Core of a two-resin dispensing head: it leads resins A and B, at up to 20 bar, from their shut-off rods to a mixing nozzle without letting them meet. Datum: mixer axis at rod height; z up, y back.

- Front face y = -28.5: 6 mm rods at x = ±20 enter up to 13 mm; ring seals 16 across surround them. M5 at (0, z ±7); 4 mm pins at (-34, z -7) and (34, z 7).
- Below, z = -20: nozzle inlets 3.2 wide at x = ±7.2; spigot 8 x 1.5 on the axis; M3 at (±10.5, ±12.5).
- Above, z = 20: motor stand, M4 on a 47.14 square, 4 mm pins at x = ±22.5.
- On the axis: 4 mm spindle at 3,000 rpm, in a 13 x 5 bearing on top, and an 8 x 8 bush and 8 x 3 seal near the bottom.
- Rear, y = 53: M5 at (±15, z ±10).
- Each resin needs a G1/8 flushing port.
- 150 a year.

Faces on all six sides must lie true to one spindle axis, so the body is milled from a single block of 6061, 80 mm wide and 40 mm high, then hard-anodised against wear.

Each resin enters a 7.5 mm bore round its rod's head. A 3.2 mm passage from the side crosses that bore and meets a second one that drops to the nozzle. The side passage starts in the G1/8 port, so solvent sweeps the way from the bore's inner end to the nozzle, and no drilling needs a plug. The rest of the bore holds only unmixed resin. A and B stay on their own sides throughout.

The spindle's bore is stepped: 13 mm for the bearing, a relief so that only its outer ring bears, then 8.5 mm down to the 8 mm seat of bush and seal. The wall between resin and this bore is 7.2 - 1.6 - 4.25 = 1.35 mm, and 1.2 mm at the lead-in in the lower face.

On the front one pin enters a hole and the other a slot, so their spacing may vary.

The part in CadQuery (millimetres):

```python
"""Mix body."""

import math
import cadquery as cq

UP = (0, 0, 1)
DOWN = (0, 0, -1)
RIGHT = (1, 0, 0)
BACK = (0, 1, 0)
FRONT = (0, -1, 0)


def both(size, middle=0):
    return middle - size, middle + size


def grid(xs, ys):
    return [(x, y) for x in xs for y in ys]


G1_8 = 9.728  # ISO 228 pipe thread
PITCH = {3: 0.5, 4: 0.7, 5: 0.8, G1_8: 0.907}
MOTOR_HOLES = grid(both(23.57), both(23.57))  # NEMA 23
LEAD_IN, PIN_D, PIN_DEEP = 0.4, 4, 6  # the chamfer of a fitted bore; dowels 4 x 10 are pressed to the floor of holes 6 deep
PIN_FLOAT = 1  # of two dowels, one enters a hole and the other a slot this much longer, in line with both
BEARING_D = 13
BEARING_W = 5
VALVE_BACK = 53
BODY_SCREWS = grid(both(15), both(10))
STACK_PINS = [(-34, -7), (34, 7)]
STAND_PINS = grid(both(22.5), [0])
BODY_W = 80
BODY_H = 40
BODY_FRONT = 28.5
ROD_X = 20
PASSAGE_X = 7.2
PASSAGE_D = 3.2
TIE_Z = both(7)
BUSH_D = 8
SPINDLE_BUSH_L = 8
BEARING_RELIEF_D, BEARING_RELIEF_L, BUSH_WAY_D = 10.5, 2, 8.5  # under the spindle's bearing, and on down to its bush
SEAL_W = 3
NOSE_SCREWS = grid(both(10.5), both(12.5))  # no square, so that the passages always meet
NOSE_PILOT = 1.5


def drill(body, diameter, places, depth):
    return body.cut(places.circle(diameter / 2).extrude(-depth))


def tap(body, size, places, depth):
    """A blind thread; its core hole runs three pitches further."""
    body = drill(body, size, places, depth)
    return drill(body, round(size - PITCH[size], 1), places, depth + 3 * PITCH[size])


def ream(body, diameter, places, depth):
    """An H7 bore with a lead-in."""
    body = drill(body, diameter, places, depth)
    return body.cut(places.circle(diameter / 2 + LEAD_IN).extrude(-LEAD_IN, taper=45))


def pin_hole(body, places):
    """A blind dowel hole; its drilling runs on past the reamer."""
    body = ream(body, PIN_D, places, PIN_DEEP)
    return drill(body, PIN_D - 0.2, places, PIN_DEEP + 1)


def pin_slot(body, diameter, face, hole, slot, depth):
    """A dowel slot with a lead-in, in line with the other dowel's hole."""
    angle = math.degrees(math.atan2(slot[1] - hole[1], slot[0] - hole[0]))
    place = face.pushPoints([slot])
    wide = diameter + 2 * LEAD_IN
    body = body.cut(place.slot2D(PIN_FLOAT + diameter, diameter, angle).extrude(-depth))
    return body.cut(place.slot2D(PIN_FLOAT + wide, wide, angle).extrude(-LEAD_IN, taper=45))


def make_mix_body():
    low, top = both(BODY_H / 2)
    half = [(BODY_W / 2, -BODY_FRONT), (BODY_W / 2, 18), (29, 29), (29, VALVE_BACK)]
    body = (
        cq.Workplane("XY", origin=(0, 0, low))
        .polyline(half + [(-x, y) for x, y in half[::-1]])
        .close()
        .extrude(BODY_H)
        .edges("|Z")
        .filter(lambda edge: abs(edge.Center().y - 29) < 1)
        .fillet(9)
    )

    top_face = cq.Workplane(cq.Plane((0, 0, top), RIGHT, UP))
    low_face = cq.Workplane(cq.Plane((0, 0, low), RIGHT, DOWN))
    front_face = cq.Workplane(cq.Plane((0, -BODY_FRONT, 0), RIGHT, FRONT))
    back_face = cq.Workplane(cq.Plane((0, VALVE_BACK, 0), RIGHT, BACK))

    body = drill(body, 7.5, front_face.pushPoints(grid(both(ROD_X), [0])), BODY_FRONT + 3)  # the rods' heads move in here
    for side in (-1, 1):
        port = cq.Workplane(cq.Plane((side * BODY_W / 2, 0, 0), BACK, (side, 0, 0)))
        body = tap(body, G1_8, port, 9)
        body = drill(body, PASSAGE_D, port, BODY_W / 2 - PASSAGE_X + 0.5)
    body = drill(body, PASSAGE_D, low_face.pushPoints(grid(both(PASSAGE_X), [0])), BODY_H / 2 + 1.5)  # A and B stay apart
    body = ream(body, BEARING_D, top_face, BEARING_W)  # 624 bearing
    body = drill(body, BEARING_RELIEF_D, top_face, BEARING_W + BEARING_RELIEF_L)  # only the outer ring bears on the shoulder
    body = drill(body, BUSH_WAY_D, top_face, BODY_H - NOSE_PILOT - SEAL_W - SPINDLE_BUSH_L)  # a stepped mandrel presses the bush flush with this floor
    body = ream(body, BUSH_D, low_face, BODY_H)  # bush, lip seal and the nose's pilot
    body = pin_hole(body, top_face.pushPoints(STAND_PINS))
    body = pin_hole(body, front_face.pushPoints(STACK_PINS[:1]))
    body = pin_slot(body, PIN_D, front_face, *STACK_PINS, PIN_DEEP)
    body = tap(body, 3, low_face.pushPoints(NOSE_SCREWS), 7)
    body = tap(body, 4, top_face.pushPoints(MOTOR_HOLES), 10)
    body = tap(body, 5, front_face.pushPoints(grid([0], TIE_Z)), 10)
    body = tap(body, 5, back_face.pushPoints(BODY_SCREWS), 12)
    return body


result = make_mix_body()
```
